A waste drawer slides level under a fixed floor, and a small catch above it keeps it shut. Design that catch.

- It is held by two 2.9 mm screws, 9 mm apart across the drawer's travel, on 6 mm bosses. Their faces are the height datum and the screw line is the length datum.
- A ridge on the drawer's cover, 20 mm wide and 2.1 mm thick, has its top 9 mm below the datum. With the drawer shut its middle is 29.1 mm from the screw line, farther into the box. It leaves toward the screws and passes under them.
- The catch reaches down through a floor opening 18 mm wide, from 15.5 to 37.5 mm from the screw line. The floor's top is 4 mm below the datum.
- Opening by hand should take 10 to 25 N; closing should need no second hand.
- About 1,000 openings over its life, in damp and dusty air. 50,000 a year.

A plain leaf can be spring and latch in one piece. Acetal suits it: it slides well, bears repeated bending and doesn't rust. It is moulded with the parting along the leaf.

The leaf is 16 mm wide and 1.6 mm thick. Its nose lies 24.5 mm from the screws and 10.5 mm below their seat, so it overlaps the ridge by 1.5 mm. The near flank slopes at 45° and the far one at 23°, out to 30 mm from the screws, for the ridge to lift the nose in either direction. With the drawer shut, the far flank lies within about 0.1 mm of the ridge and leaves little rattle.

From the edge of the screw heads about 21.5 mm bend freely. Lifting the nose by 1.5 mm takes 3 × 2,700 × 5.5 × 1.5 / 21.5³ = 7 N. Closing pushes the nose away from the screws, which helps it to lift. Opening pulls it toward them, 10.5 mm below the leaf, and so works against the lift. This rules out a far flank at 45° as well, with a nose 26 mm from the screws, 11 mm below their seat and 2 mm over the ridge. Without friction the lifting force on such a flank equals the pull, and with 23 mm bending freely 2 mm takes 2,700 × 5.5 × 2 / (23³ / 3 − 11 × 23² / 2) = 26 N. With a friction of 0.2 the lifting force is only 0.67 of the pull, the bracket falls below zero and the nose jams on the ridge. That misses the 25 N.

The far flank therefore lies at 23°. Bending steepens it by about 5°, so at the same friction the lifting force is 1.22 of the pull, and opening takes 2,700 × 5.5 × 1.5 / (1.22 × 21.5³ / 3 − 10.5 × 21.5² / 2) = 14 N, within the 10 to 25 N. Friction shifts this strongly, so the pull must still be tested first. For a plain lift the strain is 3 × 1.6 × 1.5 / (2 × 21.5²) = 0.8 %, modest for acetal. Opening bends the leaf harder at the screw heads: the strain there is 14 × (1.22 × 21.5 − 10.5) × 0.8 / (2,700 × 5.5) = 1.2 %, still modest.

The model, in CadQuery:

```python
"""Catch."""

from math import radians, sqrt, tan
import cadquery as cq

SMALL, LARGE, TINY, STOUT = 2.9, 3.5, 2.2, 5  # thread-forming screws
CLEAR = {TINY: 2.5, SMALL: 3.2, LARGE: 3.9, STOUT: 5.3, 3: 3.4}
CATCH_W = 16
CATCH_T = 1.6
CATCH_REACH = 24.5
CATCH_NOSE = 10.5
CATCH_FLANK = 23  # the far flank's slope; at 45 degrees the nose would jam on the ridge
CATCH_END = 30
CATCH_HOLES = 9


def slope(angle):
    return tan(radians(angle))


def catch_line(lift):
    """The (y, z) corners of the catch's underside, raised by lift."""
    shift = lift * slope(22.5)
    far = lift * sqrt(1 + slope(CATCH_FLANK) ** 2)  # the far flank's lift, measured upright
    aside = (lift * sqrt(2) - far) / (1 + slope(CATCH_FLANK))  # where the raised flanks meet
    nose = (CATCH_REACH + aside, -CATCH_NOSE + lift * sqrt(2) - aside)
    end = (CATCH_END, (CATCH_END - CATCH_REACH) * slope(CATCH_FLANK) - CATCH_NOSE + far)
    return [(-5, lift), (CATCH_REACH - CATCH_NOSE + shift, lift), nose, end]


result = (
    cq.Workplane("YZ")
    .polyline(catch_line(0) + catch_line(CATCH_T)[::-1])
    .close()
    .extrude(CATCH_W / 2, both=True)
    .copyWorkplane(cq.Workplane("XY", origin=(0, 0, CATCH_T)))
    .pushPoints([(-CATCH_HOLES / 2, 0), (CATCH_HOLES / 2, 0)])
    .hole(CLEAR[SMALL])
)
```
